A circuit board lies beside a small water pump, and mains equipment below it, so any leak has to be caught and led away. Use the pump's centre as datum, x rearward, and heights above the sheet floor. Four posts of 4.2 mm at (±28, ±22) rise to 9 mm and carry the pump on rubber mounts; a washer 1.6 mm thick when squeezed seals under each mount. The pump's underside is at 17 mm; it reaches from x -40 to 34 and y ±27, and sways up to 5 mm. A drain fitting with M8 thread goes at (0, 35), where the floor has a 28 mm hole; its head, 11 mm across flats and 2 mm high, lies on a 12 mm washer, 1.6 mm thick when squeezed. A second M8 fitting brings drips in from the front at y 26, about 17 mm up. Free room runs from x -51 to 45 and to y ±64. 200 are needed a year.

A one-piece shell has no seams to leak, and at 200 a year a simple vacuum-forming tool is enough. HDPE sheet forms well and ignores water. The wall is nominally 1 mm.

The base is 88 × 104 mm with 26 mm high walls. They lean out by 4° to release from the tool, and leave the pump its 5 mm of sway.

The four posts must pass through the bottom, so the floor rises round each in a boss. Its top is at 7.4 mm, which with the 1.6 mm washer meets the post's 9 mm. The 4.5 mm holes thus lie 6.4 mm above the tray's floor, and a shallow leak cannot reach them.

At the drain the floor sinks by 4 mm through the hole below, so the fitting's head sits beneath floor level and only the sump stays wet. Bosses and sump have 30° sides and rounded edges, so the sheet is drawn less thin there. The whole shell has about twice the area of its opening, so it is formed from 2 mm sheet to keep 1 mm on average. The holes for both M8 fittings are drilled to 8.3 mm after forming.

CAD program (build123d, mm):

```python
"""Drip tray. Under the water pump, so that a leak reaches neither the board nor the mains gear below"""

import math
from collections import namedtuple
from build123d import *

Thread = namedtuple("Thread", "male d pitch start end")
SHEET = 1.0
PANEL_PLAY = 0.3
M4_CLEAR = 4.5
BULKHEAD_THREAD = Thread(True, 8, 1, -10, -1.5)
BULKHEAD_HOLE = BULKHEAD_THREAD.d + PANEL_PLAY
WATER_FEET = [(x, y) for x in (-28, 28) for y in (-22, 22)]
TRAY_SIZE, TRAY_H, TRAY_T, TRAY_DRAFT, TRAY_CORNER, TRAY_FILLET = (88, 104), 26, 1, 4, 10, 3
TRAY_X, TRAY_DRAIN, TRAY_INLET = -2, (0, 35), (26, 16)  # from the pump's middle, but the inlet's 16 is up the wall from the tray's floor; the pump has 5 to sway all round
TRAY_SEAL_SET = 1.6
PUMP_STANDOFF_H = 10
BOSS_D, BOSS_H = 11, PUMP_STANDOFF_H - SHEET - TRAY_SEAL_SET  # the tray's floor rises round each standoff
SUMP_D = 18
SUMP_H = 4
DIMPLE_DRAFT = 30
DIMPLE_FILLET = 1.5


def at_x(x):
    """Sketch plane with coordinates y, z; it faces +x."""
    return Plane.YZ.offset(x)


def at_z(z):
    """Sketch plane with coordinates x, y; it faces +z."""
    return Plane.XY.offset(z)


def turned(points):
    """Half section of a round piece from (radius, z); (r, z, rm, zm) is an arc through rm, zm."""
    with BuildSketch(Plane.XZ) as sketch:
        with BuildLine():
            for a, b in zip(points, points[1:] + points[:1]):
                ThreePointArc(a[:2], b[2:], b[:2]) if len(b) == 4 else Line(a[:2], b)
        make_face()
    return sketch.sketch


def circles(plane, centres, d):
    with BuildSketch(plane) as sketch:
        with Locations(*centres):
            Circle(d / 2)
    return sketch.sketch


def windows(plane, centres, w, h, r=0):
    with BuildSketch(plane) as sketch:
        with Locations(*centres):
            RectangleRounded(w, h, r) if r else Rectangle(w, h)
    return sketch.sketch


def band(d, z0, z1, first=0, last=0):
    """Outline of one diameter, with a chamfer at either end; those of a bore are negative."""
    r, way = d / 2, math.copysign(1, z1 - z0)
    return [(r - first, z0)] * bool(first) + [(r, z0 + way * abs(first)), (r, z1 - way * abs(last))] + [(r - last, z1)] * bool(last)


CENTRE = [(0, 0)]
CUT = Mode.SUBTRACT


def to_axis(profile):
    return turned([(0, profile[0][1]), *profile, (0, profile[-1][1])])


def dimple(d, h, crown_r, foot_r):
    """A rounded cone that stands on z = 0, with a crown of d."""
    foot = d / 2 + h * math.tan(math.radians(DIMPLE_DRAFT))
    with BuildPart() as cone:
        revolve(to_axis([(d / 2, h), (foot, 0), *band(2 * (foot + foot_r), 0, -TRAY_T)]), Axis.Z)
        rims = lambda: cone.edges().filter_by(GeomType.CIRCLE).filter_by(lambda edge: edge.is_closed)
        fillet(rims().group_by(Axis.Z)[1].sort_by(SortBy.RADIUS)[0], foot_r)
        fillet(rims().sort_by(Axis.Z)[-1], crown_r)
    return cone.part


def tray_body(inset=0, height=TRAY_H):
    """The drip tray's outer form, or with its wall as the inset, the room in it; z = 0 is the tray's underside."""
    skin = TRAY_T - inset
    spread = 2 * skin * math.tan(math.radians(45 - DIMPLE_DRAFT / 2))
    boss = dimple(BOSS_D - spread, BOSS_H - TRAY_T, DIMPLE_FILLET + inset, DIMPLE_FILLET + skin)
    sump = dimple(SUMP_D + spread, SUMP_H, DIMPLE_FILLET + skin, DIMPLE_FILLET + inset)
    with BuildPart() as body:
        extrude(windows(at_z(inset), [(TRAY_X, 0)], *(side - 2 * inset for side in TRAY_SIZE), TRAY_CORNER - inset), height - inset, taper=-TRAY_DRAFT)
        fillet(body.edges().group_by(Axis.Z)[0], TRAY_FILLET - inset)
        with Locations(*[(*foot, inset) for foot in WATER_FEET]):
            add(boss, mode=CUT)
        with Locations((*TRAY_DRAIN, inset)):
            add(sump, rotation=(180, 0, 0))
    return body.part


def tray_inlet():
    """The inner face of the tray's front wall, where the second fitting brings drips in."""
    return Plane(Pos(TRAY_X + TRAY_T - TRAY_SIZE[0] / 2, 0, TRAY_T) * Rot(0, -TRAY_DRAFT, 0) * Location(at_x(0)) * Pos(*TRAY_INLET))


with BuildPart() as tray:
    add(tray_body())
    add(tray_body(TRAY_T), mode=CUT)
    extrude(circles(at_z(BOSS_H), WATER_FEET, M4_CLEAR), -TRAY_T, mode=CUT)
    extrude(circles(at_z(-SUMP_H), [TRAY_DRAIN], BULKHEAD_HOLE), TRAY_T, mode=CUT)
    extrude(circles(tray_inlet(), CENTRE, BULKHEAD_HOLE), 2 * TRAY_T, both=True, mode=CUT)

result = tray.part
```
